- Tray for one AA cell (at most 14.5 × 50.5 mm) on a toy; children change the cell.
- Datum: on the cell's axis, midway between the tray's inner end faces; y along the cell toward its plus end, z up.
- Below: a deck with round seats 6.6 across at y ±11, z −11.8, for 2 mm countersunk screws from above.
- Contacts: 0.2 mm bronze strips against the inner end faces, which must stand 53.6 apart. The plus strip is 7 wide. Each has a tab 2.46 wide that goes out through the end at z −1 and must hold there.
- Two clips, 3 wide, at y ±18.8 come down over the cell. Their barbs hook in at x ±8.45, just under z −4.5.
- A reversed cell must not make contact; a cell's pip is at most 5.5 across, and its flat contact at least 7.0.
- 20,000 a year.

The tray is an ABS injection moulding, 58 mm long, with an eight-sided section of 18.4. Its trough is 15 wide, which takes the fattest cell. Scallops in both sides let fingers reach the cell.

Against a reversed cell, two ribs flank the plus strip, 6.8 apart at the cell's axis, and stand 0.5 proud of it. A pip passes between them, but a flat end stops on them: even the smallest flat contact, 7.0 across, is 0.2 wider than the gap. Ribs set beside a strip of 7 with the same play would be 7.7 apart, and would let that contact through. The brief's strip of 7 therefore doesn't fit between these ribs, and its designer is asked to narrow it to 6.1, which leaves 0.3 free on each side; tray and strip must change together. The largest pip, 5.5 across, has 0.6 to spare on each side, so a cell thinner than about 13.9 with such a pip must lie near the middle of the trough to make contact. Plus and minus signs are sunk in the floor.

The end walls are 2.2 thick. Each has a slot of 2.4 × 1 for the tab, slightly narrower than the tab, with a crush rib on its floor, so the strip holds by being pressed in.

Square ledges at z −4.5 catch the clips' barbs, and stops on both sides keep the clips from sliding along the tray. Two feet, 6.4 across, drop into the deck's seats and take the screws, whose heads are sunk in the trough's floor, clear of the cell.

CAD program (build123d, mm):

```python
"""Cell holder."""

from functools import cache
from math import radians, tan
from build123d import *

DRAFT = 1
SLOPE = tan(radians(DRAFT))
RIB = 1.2
PLAY = 0.2
RAIL_TOP = 6
CELL_D = 14.3
HOLDER_Z = 17
HOLDER_LENGTH, HOLDER_SIZE, HOLDER_CHAMFER, HOLDER_END, TROUGH = 58, 18.4, 4.7, 2.2, 15
HOLDER_SCREW_Y, HOLDER_FOOT, FOOT_SINK = 11, 6.4, 0.8
HOOP_Y = 18.8
HOOP_WIDTH = 3
HOOP_BARB = 0.75
HOOP_STOP = 2.2
HOOP_GUIDE = (4.6, 1.4, 1.3)  # long, proud, high
STRIP = 0.2
STRIP_BEND = 0.6
PLUS_WIDTH = 6.1  # sets the ribs 6.8 apart, which is less than the smallest flat contact of a cell
TERMINAL_Z = -1
TERMINAL_SLOT = (2.4, 1)
CRUSH_RIB = TERMINAL_SLOT[1] - STRIP + 0.03
BEND_RELIEF = (3, STRIP_BEND + PLAY)  # a groove in each end wall for the tab's bend: wide, deep
POLE_RIB, POLE_RIB_TOP = 0.5, 7.6  # how far the ribs stand proud of the plus contact, and their top; they let only a cell's pip reach it
SIGN, SIGN_Y = (5, 1, 0.3), 19  # plus and minus in the trough's floor: long, wide, deep
INNER_END = HOLDER_LENGTH / 2 - HOLDER_END
HOLDER_SCREW = (2, 9.5)
SIDES = (-1, 1)


def level(z):
    return Plane.XY.offset(z)


def outline(points, plane=Plane.XY, radius=0):
    """A closed polygon on a plane, with its corners rounded."""
    turning = sum(a[0] * b[1] - a[1] * b[0] for a, b in zip(points, points[1:] + points[:1]))
    with BuildSketch(plane) as sketch:
        Polygon(*(points if turning > 0 else points[::-1]), align=None)
        if radius:
            fillet(sketch.vertices(), radius)
    return sketch.sketch


def oblong(x0, x1, y0, y1, plane=Plane.XY, radius=0):
    return outline([(x0, y0), (x1, y0), (x1, y1), (x0, y1)], plane, radius)


def disc(d, z=0, at=(0, 0)):
    with BuildSketch(level(z)) as sketch:
        with Locations(at):
            Circle(d / 2)
    return sketch.sketch


def web(points, thick, plane):
    """A rib with its outline on an upright plane: thick at its first point, and thinner by the draft away from there."""
    root = points[0][1]
    tip = max((p[1] for p in points), key=lambda v: abs(v - root))
    beyond = tip + (1 if tip > root else -1)
    thin = thick / 2 - abs(beyond - root) * SLOPE
    across = Plane(plane.origin, x_dir=-plane.z_dir, z_dir=plane.x_dir)
    with BuildPart() as rib:
        extrude(outline(points, plane), thick, both=True)
        extrude(outline([(-thick / 2, root), (thick / 2, root), (thin, beyond), (-thin, beyond)], across), 200, both=True, mode=Mode.INTERSECT)
    return rib.part


HOLDER_SHOULDER = HOLDER_SIZE / 2 - HOLDER_CHAMFER
TROUGH_FLOOR = -CELL_D / 2
FOOT_Z = RAIL_TOP - FOOT_SINK - HOLDER_Z


def holder_slots(side):
    """Two windows and the terminal's slot in an end wall; a crush rib on the slot's floor grips the tab."""
    with BuildPart() as slots:
        with BuildSketch(Plane.XZ.offset(-side * HOLDER_LENGTH / 2)):
            with Locations((-6.4, 0), (6.4, 0)):
                Rectangle(1.8, 6.6)
            with Locations((0, TERMINAL_Z + (STRIP - TERMINAL_SLOT[1]) / 2)):
                Rectangle(*TERMINAL_SLOT)
            with Locations((0, TERMINAL_Z + STRIP / 2 - TERMINAL_SLOT[1])):
                Circle(CRUSH_RIB, mode=Mode.SUBTRACT)
        extrude(amount=side * (HOLDER_END + 0.3))
    return slots.part


@cache
def make_cell_holder():
    """The cell's axis is the y axis."""
    a, b = HOLDER_SIZE / 2, HOLDER_SHOULDER
    lean = 2 * b * SLOPE
    with BuildPart() as holder:
        extrude(outline([(a, -b), (a - lean, b), (b, a), (-b, a), (lean - a, b), (-a, -b), (-b, -a), (b, -a)], Plane.XZ), HOLDER_LENGTH / 2, both=True)
        chamfer(holder.faces().filter_by(Axis.Y).edges(), 0.6)
        with BuildPart(mode=Mode.SUBTRACT):
            t, cheek = TROUGH / 2, 3.9
            extrude(outline([(cheek, TROUGH_FLOOR), (t, -t + cheek), (t + lean, b), (a + 1, b), (a + 1, a + 1), (-a - 1, a + 1), (-a - 1, b), (-t - lean, b), (-t, -t + cheek), (-cheek, TROUGH_FLOOR)], Plane.XZ), HOLDER_LENGTH, both=True)
            end = INNER_END - 0.02
            extrude(outline([(end - 0.1, -a), (end + 0.23, a + 1), (-end - 0.23, a + 1), (0.1 - end, -a)], Plane.YZ), HOLDER_SIZE, both=True, mode=Mode.INTERSECT)
        # finger scallops
        with BuildSketch(Plane.YZ):
            with Locations((0, 21)):
                Circle(20.5)
            Rectangle(40, 20, mode=Mode.INTERSECT)
        extrude(amount=HOLDER_SIZE, both=True, mode=Mode.SUBTRACT)
        # windows and terminal slots in the ends
        for side in SIDES:
            add(holder_slots(side), mode=Mode.SUBTRACT)
            relief = oblong(-BEND_RELIEF[0] / 2 - 0.2, BEND_RELIEF[0] / 2 + 0.2, side * (INNER_END - 1), side * (INNER_END + BEND_RELIEF[1] + 0.2), level(a))
            extrude(relief, TERMINAL_Z - a, taper=DRAFT, mode=Mode.SUBTRACT)
            # a square ledge for each barb of the hoop, between two stops
            for hand in SIDES:
                ledge = oblong(hand * (a - HOOP_BARB - PLAY), hand * (a + 1), side * (HOOP_Y - HOOP_WIDTH - 0.3), side * (HOOP_Y + HOOP_WIDTH + 0.3), level(-b))
                extrude(ledge, -HOOP_STOP, mode=Mode.SUBTRACT)
                stop = [(hand * (a - 1.2), -b), (hand * (a - PLAY), -b), (hand * (a - PLAY - 0.1), -b - HOOP_STOP), (hand * (a - HOOP_STOP - 0.5), -b - HOOP_STOP)]
                for k in SIDES:
                    beside = side * HOOP_Y + k * (HOOP_WIDTH + RIB + PLAY) / 2
                    add(web(stop, RIB, Plane.XZ.offset(beside)))
                    extrude(oblong(hand * (a - 1.4), hand * (a - 0.3), beside - RIB / 2, beside + RIB / 2, level(b)), 0.8, taper=5)
            # feet
            at = (0, side * HOLDER_SCREW_Y)
            extrude(disc(HOLDER_FOOT, -a, at), FOOT_Z + a)
            with Locations((*at, TROUGH_FLOOR)):
                CounterSinkHole(HOLDER_SCREW[0] / 2 + 0.1, 2.1, counter_sink_angle=90)
        for hand in SIDES:
            # guide blocks beside the clip at y -18.8
            edge = HOOP_Y - (HOOP_WIDTH + PLAY) / 2
            extrude(oblong(hand * (a - 1.65), hand * (a + HOOP_GUIDE[1]), -edge, HOOP_GUIDE[0] - edge, level(-b)), 2 * b + HOOP_GUIDE[2], taper=DRAFT)
            # ribs beside the plus contact
            face = INNER_END - STRIP - POLE_RIB
            rib = [(INNER_END + 0.5, TROUGH_FLOOR - 0.5), (face - 0.1, TROUGH_FLOOR - 0.5), (face + 0.04, POLE_RIB_TOP - 1), (INNER_END + 0.2, POLE_RIB_TOP), (INNER_END + 0.5, POLE_RIB_TOP)]
            add(web(rib, 1.6, Plane.YZ.offset(hand * (PLUS_WIDTH / 2 + 1))))
        with BuildSketch(level(TROUGH_FLOOR)):
            with Locations((0, -SIGN_Y), (0, SIGN_Y)):
                Rectangle(*SIGN[:2])
            with Locations((0, SIGN_Y)):
                Rectangle(*SIGN[:2], rotation=90)
        extrude(amount=-SIGN[2], mode=Mode.SUBTRACT)
    return holder.part


result = make_cell_holder()
```
